Each side of the toy carries a grey, rigid track pod, moulded in ABS, and its flank needs an orange cover with some machine-like relief. That makes 400,000 covers a year; left and right pods are identical.

Origin on the floor of the pod's recess, at the front hub's centre; x along the pod, z outward; mm. The recess is 2.0 deep. Its outline joins two arcs by tangents: radius 10.96 about x 0 and 7.96 about x 44.5. Two hubs rise 2.0 from the floor, 15 across at x 0 and 10.6 at x 44.5. A spoke 3.2 wide runs from the front hub to x 14.5, another from the rear hub to x 33.5. All corners at the floor have a 0.4 radius. The floor has two 2.4 holes at x 18.5 and 29.5, 3.4 deep.

It must stay below the pod's rim, never come off in a child's hands, and show no fixings.

What can't be unscrewed and mustn't show is best cemented. ABS bonds well with solvent, so the panel is an orange ABS moulding with two pegs, 2.3 mm across and 3.4 long, that fill the holes and add bonding area. Their tips are tapered to find the holes.

The plate is 1.2 mm thick. It clears the recess by about 0.1 mm and goes round hubs and spokes with the same gap. Its back edges are bevelled by 0.3 mm, because without that the plate would ride up on the recess's rounded corners.

The relief is two raised pads, one above and one below the middle, 0.4 mm high, each with three slanted slots. The total of 1.6 mm leaves the surface 0.4 mm below the rim, so the pod takes the scuffs. The panel is symmetrical about its long axis and fits either side.

CAD program (build123d, mm):

```python
"""Pod panel."""

from functools import cache
from math import radians, sqrt, tan
from build123d import *

WALL = 1.4
THIN = 1.2  # inner walls and small pieces
FINE_DRAFT = 0.5  # ribs, bosses and bores
GAP = 0.1  # between mouldings that fit into each other
WELL_D = 4.4
POD_SPAN = 44.5
POD_NOSE_R = 12.5
POD_TAIL_R = 9.5
HUBS = [(0, 15, 7.4, 14.5), (POD_SPAN, 10.6, WELL_D + 0.2, -11)]  # place, outside, bore, length of its spoke
SPOKE_W = 3.2
PANEL_PEGS, PEG_D, PEG_L, PEG_PLAY = (18.5, 29.5), 2.4, 3.4, 0.1
PANEL_BEVEL = 0.3  # round its back, over the pod's rounded corners
PAD_X, PAD_FOOT, PAD_FLARE, PAD_RISE = (17, 30), 3, 5, 0.4
VENTS, VENT_PITCH, VENT = 3, 3.8, (3.6, 1.2)
LOW = (Align.CENTER, Align.CENTER, Align.MIN)


def boss(at, d, zs, draft=FINE_DRAFT):
    """A round boss, or the core pin of a hole, d across at zs[0]."""
    height = abs(zs[1] - zs[0])
    with BuildPart() as feature:
        with Locations(Plane((*at, zs[0]), x_dir=(1, 0, 0), z_dir=(0, 0, zs[1] - zs[0]))):
            if draft:
                Cone(d / 2, d / 2 - height * tan(radians(draft)), height, align=LOW)
            else:
                Cylinder(d / 2, height, align=LOW)
    return feature.part


def hole(at, d, zs):
    return boss(at, d, zs, 0)


def tapered_slot(x0, r0, x1, r1):
    """Two circles on the X axis with their tangents."""
    lean = (r0 - r1) / (x1 - x0)
    upright = sqrt(1 - lean**2)
    a, b = (x0 + r0 * lean, r0 * upright), (x1 + r1 * lean, r1 * upright)
    with BuildSketch() as outline:
        with BuildLine():
            ThreePointArc(a, (x0 - r0, 0), (a[0], -a[1]))
            Line((a[0], -a[1]), (b[0], -b[1]))
            ThreePointArc((b[0], -b[1]), (x1 + r1, 0), b)
            Line(b, a)
        make_face()
    return outline.sketch


def pod_plan(inset=0):
    return tapered_slot(0, POD_NOSE_R - inset, POD_SPAN, POD_TAIL_R - inset)


def hub_plan(grow=0):
    with BuildSketch() as plan:
        for x, outside, _, spoke in HUBS:
            with Locations((x, 0)):
                Circle(outside / 2 + grow)
            with Locations((x + spoke / 2, 0)):
                SlotOverall(abs(spoke) + 2 * grow, SPOKE_W + 2 * grow)
    return plan.sketch


@cache
def make_pod_panel():
    middle = sum(PAD_X) / 2
    with BuildPart() as panel:
        with BuildSketch() as outline:
            add(pod_plan(WALL + 0.25))
            add(hub_plan(GAP), mode=Mode.SUBTRACT)
        extrude(amount=THIN)
        chamfer(panel.faces().sort_by(Axis.Z)[0].edges(), PANEL_BEVEL)
        with BuildSketch(Plane.XY.offset(THIN)):
            Polygon((PAD_X[0], PAD_FOOT), (PAD_X[1], PAD_FOOT), (PAD_X[1] + PAD_FLARE, POD_NOSE_R), (PAD_X[0] - 1.5 * PAD_FLARE, POD_NOSE_R), align=None)
            with Locations((middle, PAD_FOOT + 3)):
                with GridLocations(VENT_PITCH, 0, VENTS, 1):
                    SlotOverall(*VENT, rotation=120, mode=Mode.SUBTRACT)
            mirror(about=Plane.XZ)
            add(pod_plan(WALL + 0.25), mode=Mode.INTERSECT)
        extrude(amount=PAD_RISE, dir=(0, 0, 1))
        for x in PANEL_PEGS:
            add([hole((x, 0), PEG_D - PEG_PLAY, (0, 0.5 - PEG_L)), boss((x, 0), PEG_D - PEG_PLAY, (0.5 - PEG_L, -PEG_L), 30)])
    return panel.part


result = make_pod_panel()
```
